The front wheels of our model car steer about upright kingpins, whose lower ends stand in the floor. This part holds the upper end of one kingpin. The car has two, so 4,000 a year.

Take the kingpin as datum. Two posts with M3 threads stand 15 mm inboard of it, 6 mm ahead and 6 mm behind; their tops are 22 mm above the floor. The kingpin is an M2 screw with its head on top. It clamps this part onto a 2.95 mm sleeve, on which the knuckle turns and which ends level with the posts. The wheel reaches round all this: its rim starts 2 mm outboard of the kingpin and is open inside to 22 mm from the axle, which lies 13 mm above the floor.

A stalled servo can pull the knuckle sideways with 210 N, 24.5 mm above the floor.

Three screws to join, all at one height, make this a flat triangle: 2 mm 5052-H32, laser-cut and anodised. It is symmetrical front to back, so the same piece serves left and right.

The pull acts just above the plate. Taking moments about the floor, the plate carries 210 x 24.5 / 22 = 234 N. On the M2 screw's hole that is 58 MPa.

The outline tapers at 18 degrees a side to a 5 mm radius about the kingpin. The tip therefore reaches only 5 mm outboard and stays well inside the open rim. At the posts the plate is wide enough to leave 2.2 mm of metal beside each 3.4 mm hole and to carry the screw heads fully. The kingpin's hole is 2.2 mm, closer than the others, because it sets where the wheel pivots.

CAD program (build123d, mm):

```python
"""Knuckle plate. The origin lies on the car's centre line, 59.5 mm inboard of the kingpin; x points outboard, and z = 0 is the underside."""

import math
from build123d import *

SIDES = (1, -1)
SHEET = 2
M2_CLEAR = 2.2
M3_CLEAR = 3.4
KINGPIN_X, HORN_R, HORN_ANGLE = 59.5, 5, 18
POST_X = 44.5
POST_Y = 6
KNUCKLE_HOLES = [(side * POST_X, y) for side in SIDES for y in (-POST_Y, POST_Y)]


def outline(corners):
    """A face through corners (x, y) or (x, y, radius)."""
    with BuildSketch() as sketch:
        Polygon(*[corner[:2] for corner in corners], align=None)
        for x, y, *radius in corners:
            if radius:
                fillet(sketch.vertices().sort_by_distance((x, y, 0))[0], radius[0])
    return sketch.sketch


def horn_tip():
    """The corner whose rounding is centred on the kingpin."""
    return (KINGPIN_X + HORN_R / math.sin(math.radians(HORN_ANGLE)), 0, HORN_R)


base = POST_X - HORN_R
half = (horn_tip()[0] - base) * math.tan(math.radians(HORN_ANGLE))
with BuildPart() as part:
    extrude(outline([(base, -half, 2), horn_tip(), (base, half, 2)]), SHEET)
    with Locations(KNUCKLE_HOLES[:2]):
        Hole(M3_CLEAR / 2)
    with Locations((KINGPIN_X, 0)):
        Hole(M2_CLEAR / 2)

result = part.part
```
